- A 230 V wall socket, carrying up to 3 A, sits in an acrylic baffle, with its terminals on the side of a warm, damp gas duct. This part closes them off from that gas.
- Datum: socket centre on the baffle's rear face, in mm; x to the right seen from the front, depth rearward.
- Socket body: 42 wide, 50 high, 18 deep behind the baffle. Its two M4 screws at x ±30.15 come through by 2.
- The cable, 6 across with three cores, arrives from the right through an M12 gland with an 8 mm thread and a body 17 across. The cores need room to bend to the terminals.
- Room: a heater mat lies 68 behind the baffle, and the edge of an opening 52 below the centre.
- Up to 50 °C and 80% humidity, with mist nearby.
- 80 a year, too few for a mould.

Live terminals in misty gas call for a closed box with one sealed way in. It is milled from 30 mm acrylic as a single block with a pocket, so the only joint is the rim, which is cemented to the acrylic baffle.

The pocket is 102 × 66 mm and 24 deep, which leaves 6 mm behind the socket body. It lies off-centre. On the left it ends at 36 mm, just past the screw tips, so these are sealed in as well. On the right it runs to 66 mm, which gives the cores 45 mm to turn from the gland to the terminals.

The side walls are 10 mm thick. That takes the whole 8 mm thread of the gland, and makes a broad rim for the cement. The back needs no thread and is 6 mm. At 30 mm deep the box stays 38 mm clear of the heater mat. The pocket's corners have a 7 mm radius, for a cutter stout enough to reach 24 mm down.

The model, in build123d:

```python
"""Socket box. Its origin is behind the socket's centre, on the outside of the back, 30 mm behind the baffle's rear face; z runs forward to the rim, y up."""

from build123d import *

WALL = 10
BOX_ROOM, BOX_T, BOX_DEPTH, BOX_GLAND_Z = (-36, 66, -33, 33), 30, 24, 16  # the socket's back box
RIGHT = Location(Plane.YZ)
CUT = Mode.SUBTRACT
BOX_GLAND = Pos(BOX_ROOM[1] + WALL, 0, BOX_GLAND_Z) * RIGHT


def span(x0, x1, y0, y1, radius=0, mode=Mode.ADD):
    with Locations(((x0 + x1) / 2, (y0 + y1) / 2)):
        if radius:
            RectangleRounded(x1 - x0, y1 - y0, radius, mode=mode)
        else:
            Rectangle(x1 - x0, y1 - y0, mode=mode)


def peg(d, z0, z1, at=((0, 0),), mode=Mode.ADD):
    with Locations(*[(x, y, (z0 + z1) / 2) for x, y in at]):
        Cylinder(d / 2, z1 - z0, mode=mode)


def grown(room, by):
    x0, x1, y0, y1 = room
    return x0 - by, x1 + by, y0 - by, y1 + by


with BuildPart() as box:
    with BuildSketch():
        span(*grown(BOX_ROOM, WALL), 5)
    extrude(amount=BOX_T)
    with BuildSketch(Plane.XY.offset(BOX_T)):
        span(*BOX_ROOM, 7)
    extrude(amount=-BOX_DEPTH, mode=CUT)
    with Locations(BOX_GLAND):
        peg(12, -WALL, 0, mode=CUT)

result = box.part
```
